- Carries a valve's rating and serial number for its whole life, readable from the side.
- Datum: the knee in the body's neck, where an upright face turns outward by 28°, rounded to a 6 mm radius.
- Above the knee: 11.2 mm of upright face, then an overhanging pad.
- Below it: 29 mm of straight slope, then the casting curves away.
- The neck is 38 mm thick there, with rounded edges.
- Four 2 mm blind holes in the neck: 7 mm above and 31 mm below the knee, 15 mm to each side of the middle.
- No load but knocks and cleaning; rain, glycol, a hot body.
- 3,000 a year.

Neither face alone is roomy: the upright is 11 mm high and the slope 29 mm long. So the tag wraps the knee, with 11 mm up and 35 mm down, 38 mm wide, which leaves the lower leg free for lettering. Its last few millimetres stand free where the casting curves away.

Stainless 304, 0.5 mm thick, outlasts paint or a glued label on a hot, wet body. It is laser cut and bent once by 28°, to the neck's own radius, so it follows both faces.

The holes are 2.3 mm for 2 mm drive rivets, which allows for scatter in the bend. They lie 4 mm from the ends, well clear of the bend. The corners are rounded by 2 mm and the edges tumbled, so they don't cut hands.

CAD program (CadQuery, mm):

```python
"""Tag. The origin is the knee of the neck, which the tag follows."""

import math
import cadquery as cq

CORNER_R = 6
NECK_SLOPE = 28
TAG_T, TAG_W, TAG_UP, TAG_DOWN, TAG_CORNER, TAG_HOLE = 0.5, 38, 11, 35, 2, 2.3
RIVET_SPAN = 30
RIVET_EDGE = 4
sin, cos, tan = (lambda degrees, f=f: f(math.radians(degrees)) for f in (math.sin, math.cos, math.tan))
TAG_LEGS = [
    cq.Plane.named("YZ"),
    cq.Plane(origin=(0, 0, 0), xDir=(0, 1, 0), normal=(cos(NECK_SLOPE), 0, sin(NECK_SLOPE))),
]


def bend(radius, angle):
    """Point on the knee's bend, at an angle from its upper end."""
    return (CORNER_R - radius * cos(angle), CORNER_R * tan(NECK_SLOPE / 2) - radius * sin(angle))


foot = (sin(NECK_SLOPE) * TAG_DOWN, -cos(NECK_SLOPE) * TAG_DOWN)
inner_r = CORNER_R - TAG_T
tag = (
    cq.Workplane("XZ")
    .moveTo(0, TAG_UP)
    .lineTo(*bend(CORNER_R, 0))
    .threePointArc(bend(CORNER_R, NECK_SLOPE / 2), bend(CORNER_R, NECK_SLOPE))
    .lineTo(*foot)
    .lineTo(foot[0] + TAG_T * cos(NECK_SLOPE), foot[1] + TAG_T * sin(NECK_SLOPE))
    .lineTo(*bend(inner_r, NECK_SLOPE))
    .threePointArc(bend(inner_r, NECK_SLOPE / 2), bend(inner_r, 0))
    .lineTo(TAG_T, TAG_UP)
    .close()
    .extrude(TAG_W / 2, both=True)
    .edges()
    .filter(lambda e: e.Length() < 2 * TAG_T)
    .fillet(TAG_CORNER)
)
for leg, along in zip(TAG_LEGS, (TAG_UP - RIVET_EDGE, RIVET_EDGE - TAG_DOWN)):
    rivets = (
        cq.Workplane(leg)
        .pushPoints([(-RIVET_SPAN / 2, along), (RIVET_SPAN / 2, along)])
        .circle(TAG_HOLE / 2)
        .extrude(2 * TAG_T, both=True)
    )
    tag = tag.cut(rivets)

result = tag
```
